We need the plate that closes the base of a delivery robot and carries its cabins. Datum: x from the centre plane, y rearward from the drive axle, z from the floor.

- Top face at z = 214. A wall and two spacers stand on it, held by M5 screws from above at (±66, −96), (±182, 20) and (±196, 85).
- Four suspension posts end under it at (±130, ±50), with M6 threads; their length follows your thickness.
- Two uprights at x = ±80 have their front faces at y = 166, with M5 screws at z = 229.
- Side shell lugs need forward-facing seats at (±196, −135), z = 192, for M4 screws from the front.

The cabins press down with 600 N in all. If the robot stands on its drive wheels alone, each front post's stop pushes up with 350 N. Room: the front panel ends at y = −140, and the shells' inner faces lie at x = ±223, on a rounded plan. Indoors; 3,000 a year.

The plate spans nearly the body's whole width, so weight decides the material. In 3 mm 5052 aluminium it weighs about 1.1 kg, where steel would be 3.1. 5052 also folds well and takes pressed-in nuts.

It is laser-cut to the body's rounded plan, 444 mm wide, and starts 1 mm behind the front panel. All side seats are tabs of the same sheet. Two fold up against the uprights, and two fold down for the shell lugs. Relief cuts beside each tab keep the bends from tearing the plate.

Where screws come from above with nothing to hold a nut below, the holes are 6.4 mm for M5 clinch nuts. The shell tabs have 5.4 mm holes for M4 nuts. The posts' screws pass through 6.6 mm holes directly over the posts, so the stops' upward push goes straight into steel and the plate hardly bends. The cut edges are broken before powder coating.

The part in CadQuery (millimetres):

```python
"""Base top plate."""

import math
import cadquery as cq

FULLNESS = 3.8  # exponent of the plan's superellipse
SEAM = 1
SLOT_Z = 214
FRONT_SEAM_Y = -140
POST_X = 130
POST_Y = 50
PLATE_T = 3
BASE_TOP_Z = SLOT_Z - PLATE_T
UPRIGHT, UPRIGHT_X, UPRIGHT_Y = 20, 80, 176
UPRIGHT_FRONT = UPRIGHT_Y - UPRIGHT / 2
FLANGE_SCREW = 15  # from a plate's top to the screw in its flange
SLOT_WALL_SCREWS = [(side * x, x - 162) for side in (-1, 1) for x in (66, 182)]
FLOOR_SPACERS = [(x, 85) for x in (-196, 196)]
SHELL_FRONT_SEAT = (196, -135, 192)
CLINCH = {3: (6.3, 4.2), 4: (7.9, 5.4), 5: (8.7, 6.4)}  # body, shank
SIDES = (1, -1)  # right and left, seen from the front
FAR = 400


def flange(plate, seat, way, top, t, d, width=18, past=9):
    """A relieved tab bent square from a level plate; its outer face looks along y the given way (1 or -1) and holds the seat, drilled d."""
    x, y, z = seat
    middle = top - t / 2
    up = math.copysign(1, z - middle)
    end = abs(z - middle) + past
    relief = cq.Workplane("XY").box(width + 2.4 * t, 40 + 3 * t, 2 * t).translate((x, y + way * (40 - 3 * t) / 2, middle))

    def at(u, v):
        return (way * u, up * v)

    # inside radius of one thickness
    tab = (
        cq.Workplane("YZ", origin=(x, y, middle))
        .moveTo(*at(-4 * t, -t / 2))
        .lineTo(*at(-2 * t, -t / 2))
        .tangentArcPoint(at(0, 1.5 * t), relative=False)
        .lineTo(*at(0, end))
        .lineTo(*at(-t, end))
        .lineTo(*at(-t, 1.5 * t))
        .radiusArc(at(-2 * t, t / 2), t * way * up)
        if False
        else cq.Workplane("YZ", origin=(x, y, middle))
        .moveTo(*at(-4 * t, -t / 2))
        .lineTo(*at(-2 * t, -t / 2))
        .tangentArcPoint(at(0, 1.5 * t), relative=False)
        .lineTo(*at(0, end))
        .lineTo(*at(-t, end))
        .lineTo(*at(-t, 1.5 * t))
        .tangentArcPoint(at(-2 * t, t / 2), relative=False)
        .lineTo(*at(-4 * t, t / 2))
        .close()
        .extrude(width / 2, both=True)
    )
    hole = cq.Workplane("XZ", origin=seat).circle(d / 2).extrude(4, both=True)
    return plate.cut(relief).union(tab).cut(hole)


def plan_point(degrees, half, front, rear):
    c, s = math.cos(math.radians(degrees)), math.sin(math.radians(degrees))
    reach = (abs(c) ** FULLNESS + abs(s) ** FULLNESS) ** (-1 / FULLNESS)
    return (half * c * reach, (rear if s > 0 else front) * s * reach)


def plan(half, front, rear):
    """The points of the body's rounded plan."""
    return [plan_point(-90 + 11.25 * k, half, front, rear) for k in range(32)]


POSTS = [(side * POST_X, y) for side in SIDES for y in (-POST_Y, POST_Y)]

front, rear = FRONT_SEAM_Y + SEAM, UPRIGHT_FRONT - PLATE_T

plate = (
    cq.Workplane("XY", origin=(0, 0, BASE_TOP_Z))
    .spline(plan(222, 268, 270), periodic=True, parameters=list(range(33)), makeWire=True)
    .extrude(PLATE_T)
    .intersect(cq.Workplane("XY").box(2 * FAR, rear - front, 100).translate((0, (front + rear) / 2, SLOT_Z)))
    .pushPoints(POSTS)
    .circle(6.6 / 2)
    .cutThruAll()
    .pushPoints(SLOT_WALL_SCREWS + FLOOR_SPACERS)
    .circle(CLINCH[5][1] / 2)
    .cutThruAll()
)

for side in SIDES:
    plate = flange(plate, (side * UPRIGHT_X, UPRIGHT_FRONT, SLOT_Z + FLANGE_SCREW), 1, SLOT_Z, PLATE_T, 5.5, UPRIGHT)

for side in SIDES:
    x, y, z = SHELL_FRONT_SEAT
    plate = flange(plate, (side * x, y, z), -1, SLOT_Z, PLATE_T, CLINCH[4][1])

result = plate
```
